A drone's stabilised camera hangs below its deck on soft dampers, so that rotor vibration at 135 Hz and more stays out of the picture. Please design the piece between the dampers and the camera's upper motor.

Datum: the motor's vertical axis and the deck's top face, in mm.

- Four rubber dampers stand at (±11.8, ±7.8). Each has a groove 1.2 wide, 9 across at its bottom, centred 2 above the deck.
- The deck has a round opening, 19.6 across. Nothing may touch it when the camera sways by 1 mm.
- Two round posts of the canopy, 6 across, stand on the deck at (±20.9, 10.7). They too must stay clear in that sway.
- The motor, 12 across, has its upper face 3.2 below the datum, with M1.6 threads at (0, ±4). Camera leads rise from its 3 mm centre bore, and its own lead at (−3.2, 0).

It carries 30 g, which a hard landing turns into 1.5 N, and 8 mN·m of motor torque. 60,000 a year.

All the softness should lie in the dampers, so this piece has to be stiff and light. Glass-filled nylon, PA6-GF30, is both, and one moulding gives plate and cup together.

The plate is 1.2 mm thick to fill the dampers' grooves. Four ears leave 0.9 mm of material round each 9 mm hole. With rims of 1.2 mm, the two ears at y = 7.8 would stand only 0.85 mm from the canopy's posts, 0.15 mm too little for the sway. Rims of 0.9 mm leave 1.15 mm of air.

The motor's face lies below the deck, so a cup reaches down through the opening. It is 16 mm across at the plate and tapers by 3° for the mould. Beside the deck it keeps more than 1.8 mm of air all round, enough for the sway. Its wall is about 1.2 mm and its floor 1.4 mm.

Two screws go down through the floor into the motor, with their heads inside the cup. A slot of 9 × 3.4 mm between them passes the camera's leads and the motor's own.

The model, in FreeCAD:

```python
"""Gimbal mount. Floats on the dampers and carries the pan motor.

The motor's axis is x = y = 0. Heights count from the craft's floor, so the deck's top face is at z = 58.2.
PAN_Y and the y values in DAMPERS count from the craft's middle.
"""

import FreeCAD as App
import Part
from FreeCAD import Vector
from math import atan2, degrees, hypot, radians, tan

PARTING = 57  # the deck's underside
WALL = 1.2
M16_CLEAR = 1.9
PAN_Y = 72.5
DRIVE_HOLES = 4
PAN_FACE = 55
DAMPERS = [(x, PAN_Y + y) for x, y in ((11.8, 7.8), (-11.8, 7.8), (11.8, -7.8), (-11.8, -7.8))]
DAMPER_NECK = 9
EAR_RIM = 0.9  # keeps the front ears clear of the canopy's posts in a 1 mm sway
DAMPER_HIGH = 4
HANGER_FLOOR, HANGER_SLOT = 1.4, (9, 3.4)  # the slot passes the leads
DECK_TOP = PARTING + WALL


def slope(angle):
    return tan(radians(angle))


def post(x, y, z0, z1, d, draft):
    """A round boss or core pin, d across at z0, that narrows toward z1."""
    high = abs(z1 - z0)
    return Part.makeCone(d / 2, d / 2 - high * slope(draft), high, Vector(x, y, z0), Vector(0, 0, z1 - z0))


def slot(length, width, z, high):
    """A round-ended bar along x, length overall, centred on the motor's axis."""
    r = width / 2
    c = length / 2 - r
    outline = [
        Part.LineSegment(Vector(-c, -r, z), Vector(c, -r, z)),
        Part.Arc(Vector(c, -r, z), Vector(c + r, 0, z), Vector(c, r, z)),
        Part.LineSegment(Vector(c, r, z), Vector(-c, r, z)),
        Part.Arc(Vector(-c, r, z), Vector(-c - r, 0, z), Vector(-c, -r, z)),
    ]
    return Part.Face(Part.Wire([g.toShape() for g in outline])).extrude(Vector(0, 0, high))


plate, ears = DECK_TOP + (DAMPER_HIGH - WALL) / 2, [(x, y - PAN_Y) for x, y in DAMPERS]
up = Vector(0, 0, 1)

# the disc is turned so that its seam falls inside an ear
disc = Part.makeCylinder(10.5, WALL, Vector(0, 0, plate))
disc.rotate(Vector(0, 0, 0), up, degrees(atan2(ears[0][1], ears[0][0])))
arms = []
for x, y in ears[:2]:
    width = DAMPER_NECK + 2 * EAR_RIM
    arm = slot(2 * hypot(x, y) + width, width, plate, WALL)
    arm.rotate(Vector(0, 0, 0), up, degrees(atan2(y, x)))
    arms.append(arm)

mount = disc.multiFuse(arms + [post(0, 0, plate, PAN_FACE, 16, 3)]).removeSplitter()

necks = [Part.makeCylinder(DAMPER_NECK / 2, WALL + 2, Vector(x, y, plate - 1)) for x, y in ears]
mount = mount.cut(necks)
mount = mount.cut(post(0, 0, plate + 2, PAN_FACE + HANGER_FLOOR, 13.8, 3))

openings = [slot(*HANGER_SLOT, PAN_FACE - 1, HANGER_FLOOR + 2)]
for y in (DRIVE_HOLES, -DRIVE_HOLES):
    openings.append(Part.makeCylinder(M16_CLEAR / 2, HANGER_FLOOR + 2, Vector(0, y, PAN_FACE - 1)))
mount = mount.cut(openings)

result = mount.removeSplitter()
Part.show(result)
```
